When someone twists a servo's horn by hand, something solid has to stop it before the angle sensor reaches its end. That is this part's job. It stands on the brass output wheel, 3.5 mm from the axis, in a 1.1 mm hole through the wheel's 2.4 mm thickness.

Heights from the wheel's upper face: two nylon ribs in the cover begin at 0.25 mm, and the ceiling is at 2.0 mm. Each rib meets the part with a hollow of 0.8 mm radius. Toward the axis there is a fixed bush of 2.6 mm radius. Allow for 0.285 N m on the output. It mustn't work loose or stick out below the wheel. Yearly need: 200,000.

The stop force is 0.285 / 0.0035 = 81 N, and it lands on nylon, so the contact should be broad. I give the peg a 1.5 mm head that nests in the 0.8 mm hollows and clears the bush by 0.15 mm. It stands 1.7 mm proud, which overlaps the ribs by 1.45 mm and stays 0.3 mm under the ceiling.

The load acts about 1 mm above the wheel, so the 1.13 mm shank sees roughly 80 N mm, or 560 MPa in bending. That calls for hardened steel: 420 stainless, cold headed, with the shank knurled before hardening. Heading wastes no metal and is fast enough for a part this small.

The shank is 0.03 mm over the hole and presses in until the head seats, so the depth needs no gauge. At 2.3 mm long it ends 0.1 mm inside the wheel's lower face.

The model, in CadQuery:

```python
"""Stop peg. Its knurled shank is pressed into the output wheel as far as the head, which meets the stop ribs.

Origin in the middle of the shank's lower end; the wheel's upper face is at z = 2.3.
"""

import cadquery as cq

PRESS = 0.03
EDGE_BREAK = 0.1
OUTPUT_T = 2.4
STOP_D = 1.5
STOP_PROUD = 1.7
STOP_HOLE = 1.1
STOP_SHANK_L = OUTPUT_T - EDGE_BREAK

peg = (
    cq.Workplane("XY")
    .circle((STOP_HOLE + PRESS) / 2)
    .extrude(STOP_SHANK_L)
    .faces(">Z")
    .workplane()
    .circle(STOP_D / 2)
    .extrude(STOP_PROUD)
    .faces("<Z or >Z")
    .edges()
    .chamfer(EDGE_BREAK)
)

result = peg
```
